- **Function:** holds the stud of a cam roller up in the wheel of an indexing table, so that it cannot work downward out of its hole. It comes off when a worn roller is changed.
- **Seat (datum):** the floor of a Ø30 counterbore in the wheel, round a Ø19.03 hole.
- **Stud:** it ends 0.6 mm below the datum and has an M8 thread in that end. Its shoulder bears on the wheel's underside.
- **Screw:** M8 x 16, countersunk at 90°, head Ø17.9.
- **Above:** a sealing plug begins 7.7 mm over the datum. Neither screw nor washer may touch it.
- **Load:** the pull of the screw. The roller's push of up to 13.5 kN is sideways and is taken by the hole.
- **Surroundings:** closed in, oily.
- **Quantity:** 1,440 a year.

The screw has to pull the stud's shoulder against the wheel, so the washer must bear on the wheel and not on the stud. The stud ends 0.6 mm below the seat, and a plain disc bridges the hole.

It is Ø28, which drops into the Ø30 counterbore with 1 mm all round. With its edges chamfered by 0.5 mm it bears from Ø19 to Ø27, a land 4 mm wide.

The seal above leaves 7.7 mm, so the screw's head is sunk flush and the disc is 7 mm thick. The countersink narrows to the Ø9 clearance hole at 4.5 mm depth, which leaves 2.5 mm of full steel below it. The 16 mm screw then reaches 16 - 7 - 0.6 = 8.4 mm into the stud, about one diameter of thread.

I turn it from C45 bar, drill and countersink it in the same chucking, and part it off. The seat is faced in a second chucking, so that it lies flat.

The model, in OpenSCAD:

```openscad
// Follower washer.

$fn = 96;

WASHER_D = 28;
WASHER_T = 7;
WASHER_EDGE = 0.5;
CLEARANCE_D = 9;      // M8 clearance hole
SUNK_HEAD_D = 17.92;  // ISO 10642 M8
eps = 0.01;

module drilled(d, depth) {
    translate([0, 0, -depth - eps])
        cylinder(h = depth + 2 * eps, d = d);
}

// For an M8 countersunk screw.
module countersunk(depth) {
    drilled(CLEARANCE_D, depth);
    translate([0, 0, -SUNK_HEAD_D / 2])
        cylinder(h = SUNK_HEAD_D / 2 + eps, r1 = 0, r2 = SUNK_HEAD_D / 2 + eps);
}

module washer() {
    difference() {
        rotate_extrude()
            polygon([
                [0, 0],
                [WASHER_D / 2 - WASHER_EDGE, 0],
                [WASHER_D / 2, WASHER_EDGE],
                [WASHER_D / 2, WASHER_T - WASHER_EDGE],
                [WASHER_D / 2 - WASHER_EDGE, WASHER_T],
                [0, WASHER_T]
            ]);
        translate([0, 0, WASHER_T])
            countersunk(WASHER_T);
    }
}

washer();
```
